A ball bearing 6204 (47 mm outside, 14 mm wide) has to be carried in a steel plate only 5 mm thick. It is the rear bearing of the cam shaft in a circuit breaker's spring drive.

Take the plate's inner face as datum. The bearing starts 10 mm inside it and ends 4 mm beyond it, within a 52 mm hole. A flywheel of Ø71 turns 11 mm inside the datum. A crank turns 6.5 mm beyond it, joined to the bearing by a shaft collar of Ø26.

The front bearing locates the shaft. Machining errors shift the rear one by up to 0.3 mm, and it must be free to follow.

Radial load reaches about 4 kN: 1,740 N × 116/78 = 2.6 kN from the closing spring, and an estimated 1.4 kN as the cam meets its latch. 1,500 a year, for a rainproof box outdoors.

The outer ring must slide, so its seat is bored to 47.02 mm and 14.6 mm deep, which leaves 0.6 mm behind the ring for a shift of 0.3. A lip 1 mm thick closes the far end, and its 41 mm bore clears the shaft's collar.

A spigot of Ø51.98 centres the housing in the plate, and four M4 screws hold its flange. A press fit could squeeze the seat and grip the ring.

The neighbours set the length. The flange is 10 mm thick, 1 mm short of the flywheel, so the screw heads are sunk in recesses 4.5 mm deep. The spigot passes the plate by 0.6 mm and stays 0.9 mm off the crank.

The load presses on the seat with 4,000 / (47 × 14) = 6 MPa, which mild steel takes easily. I turn the housing from thick tube, as its middle is open anyway, then drill and zinc-plate it. A zinc coat of about 8 µm would take 0.016 mm off the seat's 0.02 mm of play, and as much off the spigot's. So I leave stock on both, finish them to size after plating, and grease the bare steel.

CAD program (OpenSCAD, mm):

```openscad
// Floating housing. The backstop locates the cam shaft; the rear bearing's outer ring slides in this seat.
// z = 0 is the flange's face toward the flywheel, and z runs toward the crank; the plate's inner face is at z = 10.
// PLATE_IN, PLATE_OUT and BEARING_Y count from the cam's mid-plane.

$fn = 180;

eps = 0.01;

SPIGOT_PLAY = 0.02;
// G7 seat of a floating bearing, and the room behind it; the machined stack on its shaft strays by 0.3
SLIDING_FIT = 0.02;
END_FLOAT = 0.6;
PLATE_IN = 42;
PLATE_T = 5;
PLATE_OUT = PLATE_IN + PLATE_T;
// 6204 C3 at the rear; in front a CSK20 P, the backstop, keeps the cam from swinging back
BEARING_Y = 32;
BEARING_W = 14;
BEARING_D = 47;
HOUSING_D = 52;
HOUSING_BORE = 41;
HOUSING_FLANGE_D = 70;
HOUSING_HOLE = 4.5;
HOUSING_RECESS = [8, 4.5];  // diameter, depth
HOUSING_SCREWS = [for (k = [0:3]) 30 * [cos(45 + 90 * k), sin(45 + 90 * k)]];

LEAD_IN = 0.5;

seat = BEARING_D + SLIDING_FIT;
flange_t = PLATE_IN - BEARING_Y;
spigot_d = HOUSING_D - SPIGOT_PLAY;
height = PLATE_OUT + END_FLOAT - BEARING_Y;

// The turned blank, with the outer edge chamfered at both ends.
module blank() {
    rotate_extrude()
        polygon([
            [0, 0],
            [HOUSING_FLANGE_D / 2 - LEAD_IN, 0],
            [HOUSING_FLANGE_D / 2, LEAD_IN],
            [HOUSING_FLANGE_D / 2, flange_t],
            [spigot_d / 2, flange_t],
            [spigot_d / 2, height - LEAD_IN],
            [spigot_d / 2 - LEAD_IN, height],
            [0, height]
        ]);
}

// A hole from the flange face up to z = depth.
module drilled(d, depth) {
    translate([0, 0, -eps])
        cylinder(d = d, h = depth + eps);
}

difference() {
    blank();
    drilled(seat, BEARING_W + END_FLOAT);
    drilled(HOUSING_BORE, height + eps);
    for (p = HOUSING_SCREWS)
        translate(p) {
            drilled(HOUSING_HOLE, flange_t + eps);
            drilled(HOUSING_RECESS[0], HOUSING_RECESS[1]);
        }
}
```
